A compression spring of 50 mm outside diameter and 7.5 mm wire drives a switch and is loaded up to 3 kN; this part seats and centres it at both ends, so 2,000 are needed a year. A guide rod runs through the spring, 15.9 mm across where the far seat slides on it and 16.06 mm on a short land where the near seat must stay put. The near seat is backed by a round head 30 mm across and the far one only by a flat about 20 mm wide, and both move with the spring for 10,000 operations in dry gas.

One shape serves both ends. With a plain 16 mm bore it presses on the 16.06 mm land and slides on the 15.9 mm rod, so there is no left and right part to mix up.

The flange is 50 mm across, the size of the spring, and 3 mm thick. A spigot of 34 mm fits inside the coil's 35 mm bore. It is 8 mm high, a little more than one turn of wire, so the end coil can't climb off, and a 1 mm chamfer lets the spring find it.

The spigot also stiffens the cup over the narrow backing. Only the rim outside it has to bend: 3 kN round a 34 mm circle with a 4.25 mm overhang gives about 80 MPa in 3 mm of steel. Free-cutting bar is strong enough for that, and the part is turned complete, then zinc-plated.

The model, in FreeCAD:

```python
"""Spring cup."""

import FreeCAD as App
import Part
from FreeCAD import Vector

GUIDE_D = 16
CUP_T = 3
MAIN_SPRING_D, MAIN_WIRE = 50, 7.5


def turned(*profile):
    """A round piece from its (radius, z) outline."""
    points = [Vector(r, 0, z) for r, z in profile]
    face = Part.Face(Part.makePolygon(points + points[:1]))
    return face.revolve(Vector(0, 0, 0), Vector(0, 0, 1), 360)


spigot = MAIN_SPRING_D / 2 - MAIN_WIRE - 0.5

result = turned(
    (GUIDE_D / 2, 0),
    (MAIN_SPRING_D / 2, 0),
    (MAIN_SPRING_D / 2, CUP_T),
    (spigot, CUP_T),
    (spigot, CUP_T + 7),
    (spigot - 1, CUP_T + 8),
    (GUIDE_D / 2, CUP_T + 8),
)
Part.show(result)
```
